A motor driver board hangs under the aluminium deck of a mobile robot. The part between them carries the board and passes its heat, about 5 W, into the deck. There is no fan. Datum: centre of the part on the deck's underside; z points down.

- Deck: 2.28 mm thick, flat. Countersunk M2.5 × 6 screws come from above at (±19.05, ±25.4); their far ends can't be reached once the board is on.
- Board: 60 × 76 mm, M3 holes at (±26, ±34), solder side up at z 8. Solder legs stand 1.6 mm out of it, and a soft heat pad fills the gap behind the hot parts.
- Two M4 screw heads, 7.6 mm across, sit on the deck at (±25, 1.6). They are fitted last, by a driver from below, through 9 mm wide notches in the board's long edges.
- Room: 68 × 82 mm, centred on the datum.
- Quantity: 120 a year.

A flat plate does the job, because the deck itself is the radiator. What counts is wide contact with it. I use 5052-H32 aluminium, 4.76 mm thick and 64 × 80 mm, so the plate extends a little past the board on every side.

The thickness serves three purposes. It spreads the heat sideways from the hot strip. It gives the M2.5 screws 6 − 2.28 = 3.7 mm of thread, so no nuts are needed. And it leaves 3.2 mm above the board, twice the length of the solder legs.

The laser cuts the outline. The holes are then drilled: four of 4.2 mm for pressed-in M3 standoffs, and four tapped for the deck screws.

Two notches 9 mm wide run in from the long edges to clear the M4 heads and their driver. Open notches leave no thin bridge at the edge. Tumbling removes burrs that would hold the plate off the deck.

CAD program (CadQuery, mm):

```python
"""Heat sink. A flat plate that carries the board on four standoffs and spreads the bridges' heat into the deck."""

import math
import cadquery as cq

DOCK_SCREW_X, DOCK_SCREWS_Y = 25, (-18, 46)
DRIVER_Y = -19.6
DRIVER_FEET = (38.1, 50.8)
BOARD_HOLES = (52, 68)
SINK_W, SINK_L, SINK_T, SINK_R = 64, 80, 4.76, 4
POST_D = 4.2
HEAD_HOLE = 9  # width of the notches that let the two M4 screws and their driver through
CORNERS = [(1, -1), (-1, -1), (-1, 1), (1, 1)]


def driver_feet():
    return [(sx * DRIVER_FEET[0] / 2, DRIVER_Y + sy * DRIVER_FEET[1] / 2) for sx in (-1, 1) for sy in (-1, 1)]


def board_holes():
    return [(sx * BOARD_HOLES[0] / 2, sy * BOARD_HOLES[1] / 2) for sx, sy in CORNERS]


def head_holes():
    return [(side * DOCK_SCREW_X, DOCK_SCREWS_Y[0] - DRIVER_Y) for side in (-1, 1)]


def sink_taps():
    return [(x, y - DRIVER_Y) for x, y in driver_feet()]


sink = (
    cq.Workplane("XY")
    .box(SINK_W, SINK_L, SINK_T, centered=(True, True, False))
    .edges("|Z")
    .fillet(SINK_R)
    .faces(">Z")
    .workplane(origin=(0, 0, 0))
    .pushPoints([(math.copysign(SINK_W / 2, x), y) for x, y in head_holes()])
    .slot2D(SINK_W - 2 * DOCK_SCREW_X + HEAD_HOLE, HEAD_HOLE)
    .cutBlind(-SINK_T)
)
for places, d in ((board_holes(), POST_D), (sink_taps(), 2.5)):
    sink = sink.faces(">Z").workplane(origin=(0, 0, 0)).pushPoints(places).hole(d)

result = sink
```
